When a motor comes back, the workshop must be able to read which one it is, so each of 12,000 a year carries a plate for its ratings and serial number. It goes on the painted connector side of the housing, on a flat 108 mm wide and 77 mm long between the front edge and a connector's gasket. That face reaches about 90 °C, gets wiped, and meets oil and coolant.

Paper would not last in oil, and a riveted metal plate would need holes in a sealed housing. A self-adhesive PET film stands the heat and the wiping, and is die-cut from a roll.

At 44 x 29 mm it takes up less than half of the flat in each direction, so it can be stuck on by hand without touching the gasket or the rounded edges. The film is 0.2 mm thick, which leaves little edge for a cloth to catch. Three corners have a radius of 1.5 mm, since sharp ones lift first; the fourth is rounded to 9 mm.

CAD program (OpenSCAD, mm):

```openscad
// Rating label.

$fn = 96;

LABEL_W = 29;
LABEL_H = 44;
LABEL_T = 0.2;
LABEL_R = 1.5;
LABEL_CORNER = 9;

// A rectangle centred on the origin, with one large corner at -x, -y.
module outline(width, length) {
    hull()
        for (x = [-1, 1], y = [-1, 1]) {
            r = max(x, y) < 0 ? LABEL_CORNER : LABEL_R;
            translate([x * (width / 2 - r), y * (length / 2 - r)])
                circle(r);
        }
}

module label() {
    linear_extrude(LABEL_T)
        outline(LABEL_H, LABEL_W);
}

label();
```
